Four of these carry a small drone's flight board on its frame and keep rotor and motor vibration, roughly 80 and 500 Hz, from the gyro. Measured along the damper's axis from the frame's upper face, the 1.15 mm frame plate lies below 0 and the 0.8 mm board starts at 3.85 mm; each has a 2.5 mm hole on that axis, and both must be joined by hand without tools or glue. A hard landing loads each damper with about 0.3 N either way, and 200,000 are needed a year for use between 5 and 35 °C.

Soft support and tool-free fitting both point to one piece of silicone, pressed in a mould of two halves, whose parting plane runs along the axis. Silicone stays soft over the whole temperature range.

Between the plates stands an open loop, 6.6 mm long and 3.5 mm wide, which fills the 3.85 mm gap. It is the spring. Its opening faces the way the mould opens, so the two halves form it without a loose core. It is fitted with its length along the board's 42 mm side, where it keeps clear of the motors' leads. A 2.5 mm neck at each end fills the hole, 0.8 mm long for the board and 1.15 mm for the frame, so neither plate can rattle.

A solid ball 5 mm across is too stiff to keep out the rotor's 80 Hz. In soft silicone of about 1 MPa, with a mean section of 16 mm², its stiffness is 1 × 16 / 3.85 = 4.2 N/mm; a board of about 5 g with its parts then rings on the four at some 290 Hz, so the motors' 500 Hz is halved but 80 Hz passes in full. It takes about 0.1 N/mm to bring the board down to 45 Hz, which halves the 80 Hz too. A hollow ball doesn't get there either. With a wall of 0.4 mm it still has a section of 5.8 mm², which would give 1 × 5.8 / 3.85 = 1.5 N/mm if it stood straight. Its bulge takes off about two thirds of that at most, because a closed wall must stretch before it can bulge further.

The loop's walls only have to bend. They are 0.6 mm thick and 3.5 mm wide, so I = 3.5 × 0.6³ / 12 = 0.063 mm⁴, and their mean radius is 1.625 mm. The handbook's formula for a thin ring then gives E × I / (0.149 × R³) = 1 × 0.063 / (0.149 × 4.29) = 0.1 N/mm. The thickness counts by its cube and silicones differ, so samples must confirm the stiffness, and that the buttons hold against 0.3 N in the silicone chosen.

At 0.1 N/mm a landing's 0.3 N would press the loop together by 3 mm, and its opening is 2.65 mm high. On its way down the board meets the motors' leads, which reach 1.3 mm above the frame, after 2.55 mm; its underside must have no bare joints or tracks over them, nor over the screw heads at its edges.

Beyond each neck is a button 3.2 mm across. It overlaps the hole by 0.35 mm all round, enough to hold against 0.3 N yet soft enough to squeeze through. A tapered tail, 1.4 mm thick and 3.5 mm long, passes the hole freely and gives the fingers something to pull. The other hand presses the plate against the button meanwhile, so that the pull doesn't stretch the loop.

The part in OpenSCAD (millimetres):

```openscad
// Damper. The origin is the middle of the loop, 1.925 mm above the frame's upper face; +z points to the board, y along its longer side.

$fn = 96;

TUBE = 5;
FRAME_WALL = 1.15;
FRAME_FACE = TUBE / 2 + FRAME_WALL;
BOARD = [38, 42, 0.8];
BOARD_Z = 7.5;
DAMPER_NECK = 2.5;
DAMPER_BUTTON = [3.2, 1.4];
DAMPER_TAIL = [1.4, 3.5];  // the tails pull the buttons through their holes
DAMPER_LOOP = [6.6, 3.5, 0.6];  // length, width, wall; the wall sets the stiffness, by its cube

loop = (BOARD_Z - FRAME_FACE) / 2;
neck = DAMPER_NECK / 2;
length = DAMPER_LOOP[0];
width = DAMPER_LOOP[1];
wall = DAMPER_LOOP[2];
wide = DAMPER_BUTTON[0];
high = DAMPER_BUTTON[1];
tail = DAMPER_TAIL[0];
long = DAMPER_TAIL[1];

module slot(length, height) {
    hull()
        for (side = [-1, 1])
            translate([side * (length - height) / 2, 0])
                circle(d = height);
}

// A neck, rooted in the loop's wall, with its button and tail.
module button(plate) {
    root = loop - wall / 2;
    back = loop + plate;
    rotate_extrude()
        polygon([
            [0, root],
            [neck, root],
            [neck, back],
            [wide / 2, back],
            [wide / 2, back + 0.3],
            [tail / 2, back + high],
            [tail / 2 - 0.1, back + high + long],
            [0, back + high + long]
        ]);
}

module damper() {
    // the loop is open along x, the way the mould opens
    rotate([90, 0, 90])
        linear_extrude(width, center = true)
            difference() {
                slot(length, 2 * loop);
                slot(length - 2 * wall, 2 * (loop - wall));
            }
    button(BOARD[2]);
    mirror([0, 0, 1])
        button(FRAME_WALL);
}

damper();
```
